- Wheel of the third reduction, 10:3, in a micro servo's gear train.
- Datum: its lower face, z up, on its own axis.
- Driven by a bronze pinion 6.0 mm away: 9 teeth, module 0.3, 20°, shift +0.5, from z = -0.15 to 1.25.
- It turns its own pinion, which enters from above. That pinion's 10 teeth (module 0.3, shift +0.3, thinned by 0.1 mm) are turned down to 3.0 mm and reach 1.15 mm into the wheel from a shoulder at z = 1.25.
- Neighbouring wheels run below z = -0.15 and above z = 1.4. The lower one and this one can each rise by 0.15 mm. A wall stands 5.1 mm from the axis.
- Stall torque is 83 mN m, in both directions; speed is 320 rpm, in grease.
- Quantity: 60,000 a year.

The ratio asks for 30 teeth. At stall they carry 83 mN m / 4.23 mm = 20 N against a small bronze pinion, and the pressure on the flanks is high. I use hard-drawn phosphor bronze, turned from bar, broached and hobbed.

The neighbours leave 1.55 mm of height. I fill 1.25 mm with teeth, and end play can take up the 0.15 mm on either side. Unshifted gears would sit 5.85 mm apart. A shift of 0.05, with the pinion's 0.5, suits the 6.0 mm centres. The tips are 9.62 mm across.

The hole has the shape of the pinion's turned-down teeth, with 0.02 mm of room for a retaining compound. The spline carries the torque and the compound only holds the wheel on, so nothing is pressed and the pinion's bore isn't squeezed. A countersink of 3.2 mm in the upper face clears the corner at the shoulder.

The model, in CadQuery:

```python
"""Third wheel."""

from math import acos, cos, degrees, pi, radians, sin, tan
import cadquery as cq

PRESSURE_ANGLE = 20
THIRD_WHEEL = dict(module=0.3, teeth=30, shift=0.05, thinning=0.04, tip_d=9.62)
THIRD_PINION = dict(module=0.3, teeth=10, shift=0.3, thinning=0.1, tip_d=3.67)
FACE = [0.8, 0.8, 1.25, 3.45]  # of the four wheels
SEAT_D, SEAT_BOND, SPLINE_CLEAR = 3, 0.02, 0.08  # a pinion's teeth, turned down, are the spline on which its wheel is bonded
SEAT_MOUTH_D = SEAT_D + 0.2  # the wheel's countersink clears the corner at the shoulder


def polar(radius, angle):
    return radius * cos(radians(angle)), radius * sin(radians(angle))


def root_radius(gear):
    return gear["module"] * (gear["teeth"] / 2 + gear["shift"] - 1.25)


def gear_outline(gear):
    """Involute teeth with round roots, one tooth on +x."""
    pitch_r, pressure = gear["module"] * gear["teeth"] / 2, radians(PRESSURE_ANGLE)
    base_r, tip_r, root_r = pitch_r * cos(pressure), gear["tip_d"] / 2, root_radius(gear)
    foot_r = max(base_r, root_r + 0.25 * gear["module"])
    thickness = gear["module"] * (pi / 2 + 2 * gear["shift"] * tan(pressure)) - gear["thinning"]

    def flank(radius, side, middle=0):
        roll = acos(base_r / radius)
        half = thickness / (2 * pitch_r) + tan(pressure) - pressure - tan(roll) + roll
        return polar(radius, middle + side * degrees(half))

    radii, step = [foot_r + (tip_r - foot_r) * share for share in (0, 0.15, 0.35, 0.65, 1)], 360 / gear["teeth"]
    outline = cq.Workplane("XY").moveTo(*flank(foot_r, -1))
    for k in range(gear["teeth"]):
        middle = k * step
        rising = [flank(r, -1, middle) for r in radii]
        falling = [flank(r, 1, middle) for r in reversed(radii)]
        outline = (
            outline
            .threePointArc(rising[1], rising[2])
            .threePointArc(rising[3], rising[4])
            .threePointArc(polar(tip_r, middle), falling[0])
            .threePointArc(falling[1], falling[2])
            .threePointArc(falling[3], falling[4])
            .threePointArc(polar(root_r, middle + step / 2), flank(foot_r, -1, middle + step))
        )
    return outline.close()


def spline_bore(pinion):
    """The least diameter of the hole in a pinion's wheel."""
    return round(2 * (root_radius(pinion) + SPLINE_CLEAR), 1)


def spline_hole(pinion, depth):
    """Takes the pinion's turned-down teeth, with room for the retaining compound."""
    seat = cq.Workplane("XY").circle((SEAT_D + SEAT_BOND) / 2).extrude(depth)
    loose = dict(pinion, thinning=pinion["thinning"] - SEAT_BOND)
    return gear_outline(loose).extrude(depth).intersect(seat)


teeth = THIRD_WHEEL
face = FACE[2]
pinion = THIRD_PINION

wheel = gear_outline(teeth).extrude(face).cut(spline_hole(pinion, face))
result = (
    wheel.faces(">Z")
    .workplane(origin=(0, 0, face))
    .cskHole(spline_bore(pinion), SEAT_MOUTH_D, 90)
)
```
